- Job: the fixed axle on which one suspension rocker of an indoor robot swings, about 12° in all.
- Datum: the inner face of a fixed aluminium post. The post is 20 thick, with a 16 mm bore through it and an M4 set screw at mid-thickness.
- The rocker is 34 wide and swings beside the post's outer face. It has two PTFE-lined bushes of 16 bore. Their flanges, 1 thick and 24 across, lie against its two sides, so the stack runs from 20 to 56.
- The rocker must turn freely: the stack can vary by 0.39 either way.
- At the datum face, a disc of 26 diameter has room.
- Load when a wheel strikes a sill (estimate): 3 kN across the axle and 65 N m of bending at the post's outer face.
- Dry indoor floors; no greasing.
- 2,000 a year.

The pin is a cantilever, so bending at the post's face sets its strength. The 16 mm bore allows 15.96 mm: 65,000 / (π x 15.96³ / 32) = 163 MPa, below the roughly 240 at which 303 yields. Stainless also gives the dry bushes a running surface that won't rust, with no plating to change the fit.

The shank is 56.4 long under the head. That leaves the 56 mm stack 0.4 of end float, just more than its scatter of 0.39. A head of 22 x 3 keeps the rocker on.

The other end ends flush with the post and is tapped M6, 15 deep, so a screw and a disc pull the pin home. The drilled hole stops at 19.9, just inside the post, which leaves the section at its outer face solid. A 1 mm chamfer leads the pin through both bushes.

Shank and thread are turned from bar in one set-up; the head is faced in a second.

The model, in FreeCAD:

```python
"""Pivot pin."""

import FreeCAD as App
import Part
from FreeCAD import Vector

PIVOT_D = 16
CARRIER_W = 34
PIVOT_POST_W = 20


def turned(*outline):
    """A body of revolution about z from (diameter, z) corners."""
    points = [Vector(d / 2, 0, z) for d, z in outline]
    face = Part.Face(Part.makePolygon(points + points[:1]))
    return face.revolve(Vector(0, 0, 0), Vector(0, 0, 1), 360)


TAP_DEPTH, TAP_DRILL_DEPTH = 15, 19

# An M6 hole in the end of the pin
end_tap = turned((0, 0), (6, 0), (6, TAP_DEPTH), (5, TAP_DEPTH), (5, TAP_DRILL_DEPTH), (0, TAP_DRILL_DEPTH + 0.9))

BUSH_FLANGE = 1
PIVOT_PLAY = 0.04
PIVOT_FLOAT = 0.4
PIVOT_HEAD_D = 22
PIVOT_HEAD_H = 3
PIVOT_L = PIVOT_POST_W + CARRIER_W + 2 * BUSH_FLANGE + PIVOT_FLOAT

d = PIVOT_D - PIVOT_PLAY
pin = turned(
    (0, 0),
    (d - 2, 0),
    (d, 1),
    (d, PIVOT_L),
    (PIVOT_HEAD_D, PIVOT_L),
    (PIVOT_HEAD_D, PIVOT_L + PIVOT_HEAD_H - 0.5),
    (PIVOT_HEAD_D - 1, PIVOT_L + PIVOT_HEAD_H),
    (0, PIVOT_L + PIVOT_HEAD_H),
)

result = pin.cut(end_tap)
Part.show(result)
```
